A 60 g depth camera looks out of a port in a delivery robot's front shell, and this part holds it there above the floor plate. The plate has two M4 threads 32 mm apart; the camera's back face stands 30 mm in front of their line, with two M3 threads 20 apart, level, and 135 mm above the plate. The camera is 42 mm square, a computer begins 21 mm behind the threads, the robot rolls over sills and carpet edges indoors, and 3,000 robots are built a year.

Two faces at a right angle, one on the plate and one behind the camera, make this a strip with a single bend.

- **Material and process:** 2 mm steel DC01, laser-cut, bent once and zinc-plated.
- **Stiffness:** at 50 wide and 135 high the leaf alone gives 3 × 210,000 × 33 / 135³ = 8.5 N/mm. The foot is held only at its screws, 30 mm behind the leaf, and lifts and bends too when the camera swings backward, which leaves 8.5 / (1 + 3 × 30 / 135) = 5.1 N/mm. With the camera and a share of its own mass, about 100 g, it swings at about 36 Hz, six times the turning rate of the 65 mm castors at 1.2 m/s, so their turning doesn't shake the picture. A sill still jolts it: each g tips the camera by about 0.1°, which is 4 mm at a distance of 2 m.
- **Width 50:** it backs the whole 42 mm camera and takes the two foot screws with their centres 9 mm from the edges.
- **Foot:** it runs back 40 mm from the camera's face, 10 beyond the screws, and stops 11 short of the computer.
- **Holes:** 4.5 and 3.4 mm leave 0.25 and 0.2 mm of play each way for scatter between the threads. The screws are tightened before the shell goes on, so the lenses can't be centred in the port by eye.

The part in FreeCAD (millimetres):

```python
"""Camera bracket.

It stands on z = 0, the top of the floor plate; x points to the front and is 0 at the camera's back face.
PORT_Z, FLOOR_Z, CAMERA_Y and CAMERA_FOOT_Y count from the robot's origin, on the ground between its drive wheels, with y to the front.
"""

import math

import FreeCAD as App
import Part
from FreeCAD import Vector

CLEAR = {3: 3.4, 4: 4.5, 5: 5.5}  # clearance holes, ISO 273 medium
PORT_Z = 455
FLOOR_Z = 315
PLATE_T = 5
FLOOR_TOP = FLOOR_Z + PLATE_T
BRACKET_T = 2
CAMERA_Y = 186
CAMERA_W = 42
CAMERA_PITCH = 20
CAMERA_BRACKET_W = 50
CAMERA_FOOT_Y = 156


def pair(x, y):
    return [(-x, y), (x, y)]


CAMERA_FEET = pair(16, CAMERA_FOOT_Y)


def bent_strip(line, width, thickness):
    """A strip whose middle follows the line in XZ, along x and then up, bent at one thickness inside."""
    (x0, _), (x1, z1), (_, z2) = line
    half = thickness / 2
    bend_x = x1 - 1.5 * thickness
    bend_z = z1 + 1.5 * thickness

    def point(x, z):
        return Vector(x, -width / 2, z)

    def bend(radius):
        d = radius * math.sqrt(0.5)
        return Part.Arc(
            point(bend_x, bend_z - radius),
            point(bend_x + d, bend_z - d),
            point(bend_x + radius, bend_z),
        ).toShape()

    outside = [point(x0, z1 - half), point(bend_x, z1 - half)]
    inside = [point(x0, z1 + half), point(bend_x, z1 + half)]
    upright = [
        point(x1 + half, bend_z),
        point(x1 + half, z2),
        point(x1 - half, z2),
        point(x1 - half, bend_z),
    ]
    edges = [
        Part.makeLine(outside[0], outside[1]),
        bend(2 * thickness),
        Part.makeLine(upright[0], upright[1]),
        Part.makeLine(upright[1], upright[2]),
        Part.makeLine(upright[2], upright[3]),
        bend(thickness),
        Part.makeLine(inside[1], inside[0]),
        Part.makeLine(inside[0], outside[0]),
    ]
    return Part.Face(Part.Wire(edges)).extrude(Vector(0, width, 0))


CAMERA_BRACKET_LINE = [(CAMERA_FOOT_Y - CAMERA_Y - 10, BRACKET_T / 2), (-BRACKET_T / 2, BRACKET_T / 2), (-BRACKET_T / 2, PORT_Z - FLOOR_TOP + CAMERA_W / 2)]

bracket = bent_strip(CAMERA_BRACKET_LINE, CAMERA_BRACKET_W, BRACKET_T)
for x, y in CAMERA_FEET:
    bracket = bracket.cut(Part.makeCylinder(CLEAR[4] / 2, BRACKET_T + 2, Vector(y - CAMERA_Y, x, -1)))
for y, z in pair(CAMERA_PITCH / 2, PORT_Z - FLOOR_TOP):
    bracket = bracket.cut(Part.makeCylinder(CLEAR[3] / 2, BRACKET_T + 2, Vector(-BRACKET_T - 1, y, z), Vector(1, 0, 0)))

result = bracket
Part.show(result)
```
